It closes the back of a small motor and carries the rotor's rear bush and the brush gear. Datum: its outer face; x runs through the two terminals, seen from the rotor's side.

- Housing: a 32.5 mm bore with a step 1 mm in front of the datum, and 3.2 mm notches on ±x out to the housing's outside. Its rim is staked over the datum face at four places, 45° off the x axis, reaching 0.7 mm in from the bore. The cap must not turn.
- Bush: 6 mm outside, 3 mm long, ending 2.5 mm behind the datum; 2.5 N sideways.
- The 2.5 mm shaft ends 3 mm behind the datum. A tool must reach it there to back it up in assembly.
- Plastic brush carrier on the inner face: sleeves 2.2 × 4.8 mm at x = ±12.05, and 1.6 mm studs at (±12.05, ±5), all pass through.
- In assembly, two 1.2 mm pins hold the brushes back. They move along y from 3.6 to 6 mm off the x axis, at x = 5 on the −y side and x = −5 on the +y side.
- Indoors; 50,000 pieces a year.

Loads are small and there are many openings, so a stamping in 1 mm steel does the whole job; zinc plating protects it. Its thickness fills the space from the housing's step to the datum.

The disc is 32.4 mm across. Two 3 mm keys reach out to 33.7 mm, enter the notches and stop it from turning, which also fixes the brushes' angle.

The bush seat is drawn outward as a nose, 8 mm across and 3.5 mm high. Between its rounded corners it grips the 3 mm bush over about 1.8 mm, more than the flat sheet's thickness. A 3 mm hole in its end lets the tool reach the shaft.

The other openings are pierced flat: two of 2.4 × 5.0 mm for the sleeves and four of 1.8 mm for the studs, each with 0.2 mm of room. Two slots, 1.4 × 3.6 mm, let the pins hold the brushes back while the cap goes on.

The model, in build123d:

```python
"""End cap. z = 0 is its outer face; the bush seat points to -z."""

from build123d import *

LOOSE = 0.2  # clearance where a moulded or stamped piece goes into another
CAN_T = 1  # sheet thickness round the bush seat
BAND_STEP_D = 33.7
CAP_T = 1
CAP_D = 32.4
KEY_W = 3  # the cap's two keys lie in notches of the rim
NOSE_D, NOSE_H, NOSE_HOLE_D, NOSE_ROOT_R, NOSE_FLOOR_R = 8, 3.5, 3, 0.3, 0.4  # the drawn bush seat
MOTOR_BUSH_D = 6
TAG_PITCH = 24.1
STUD_D = 1.6
STUD_PITCH = 10
SLEEVE_L = 4.8
SLEEVE_W = 2.2
SLEEVE_R = 0.6
LEAF_OUT = 6
SPREADER_W, SPREADER_X, SPREADER_IN, SPREADER_LIFT = 1.4, 5, 3, 0.6  # slots: a pin enters inside each free leaf, and draws it out past its seat while the cap goes on
STUDS = [(x * TAG_PITCH / 2, y * STUD_PITCH / 2) for x in (1, -1) for y in (1, -1)]
SPREADER_L = LEAF_OUT + SPREADER_LIFT - SPREADER_IN
SPREADERS = [(side * SPREADER_X, side * (SPREADER_IN + SPREADER_L / 2)) for side in (1, -1)]
CAP_SPREADERS = [(x, -y) for x, y in SPREADERS]  # the cap lies turned over


def half_section(points, rounds=()):
    """Half a section (radius, z) for a revolve about z; rounds: (corner, radius)."""
    with BuildSketch() as half:
        Polygon(*points, align=None)
        for at, radius in rounds:
            fillet(half.vertices().sort_by_distance((*at, 0))[0], radius)
    return Plane.XZ * half.sketch


def nose_section(seat_d=MOTOR_BUSH_D):
    """Corners of the drawn bush seat, from the sheet's inner face round to its outer one, and their radii. The seat points to -z."""
    seat, floor, out = seat_d / 2, CAN_T - NOSE_H, NOSE_D / 2
    points = [(seat, CAN_T), (seat, floor), (0, floor), (0, -NOSE_H), (out, -NOSE_H), (out, 0)]
    return points, [(points[0], NOSE_ROOT_R + CAN_T), (points[1], NOSE_FLOOR_R), (points[4], NOSE_FLOOR_R + CAN_T), (points[5], NOSE_ROOT_R)]


def cap_outline():
    with BuildSketch() as outline:
        Circle(CAP_D / 2)
        RectangleRounded(BAND_STEP_D, KEY_W, CAP_T / 2)
    return outline.sketch


nose, rounds = nose_section()
with BuildPart() as cap:
    revolve(half_section([*nose, (NOSE_D, 0), (NOSE_D, CAP_T)], rounds), Axis.Z)
    with BuildSketch():
        add(cap_outline())
        Circle(NOSE_D, mode=Mode.SUBTRACT)
        with GridLocations(TAG_PITCH, 0, 2, 1):
            RectangleRounded(SLEEVE_W + LOOSE, SLEEVE_L + LOOSE, SLEEVE_R, mode=Mode.SUBTRACT)
    extrude(amount=CAP_T)
    with BuildSketch():
        with Locations(*CAP_SPREADERS):
            SlotOverall(SPREADER_L, SPREADER_W, rotation=90)
    extrude(amount=CAP_T, mode=Mode.SUBTRACT)
    Hole(NOSE_HOLE_D / 2)
    with Locations(*STUDS):
        Hole((STUD_D + LOOSE) / 2)

result = cap.part
```
